Two large ball bearings carry a reducer's output and must be preloaded when the unit is built. This part fills the gap that sets the preload.

1. It sits between a bearing's inner ring (bore 130 mm with a 0.5 mm edge break, face 138 mm across) and the collar of an end plate, also 138 mm across. The plate's spigot is 130 mm.
2. The gap is 0.8 mm at nominal sizes. With real bearings it runs from 0.6 to 1.45 mm.
3. A puller must still find a ledge on the inner ring.
4. It carries 8,820 N of thrust and a tilting moment of 1,960 N m.
5. 3,000 units a year, each needing one of the right thickness.

The gap differs from unit to unit, so the answer is a flat ring in graded thicknesses, nominally 0.8 mm. It is laser-cut from hardened spring steel strip, which needs no die at 3,000 a year, and ground to its grade.

The bore is 130.6 mm, which slips over the spigot with 0.3 mm a side. The outside is 136 mm, 1 mm short of the inner ring's edge all round: that is the puller's ledge.

The ring's edge break leaves a contact band 2.5 mm wide. Thrust puts 8,820 / 1,049 = 8 MPa on it. The tilting moment adds about 1,960,000 / (π x 66.75² x 2.5) = 56 MPa at the edge, which is little for hardened strip.

CAD program (CadQuery, mm):

```python
"""Main shim."""

import cadquery as cq

MAIN_SHIM_D, MAIN_SHIM_BORE, MAIN_SHIM_T = 136, 130.6, 0.8
outside = MAIN_SHIM_D
bore = MAIN_SHIM_BORE
thickness = MAIN_SHIM_T

ring = (
    cq.Workplane("XY")
    .circle(outside / 2)
    .circle(bore / 2)
    .extrude(thickness)
)

result = ring
```
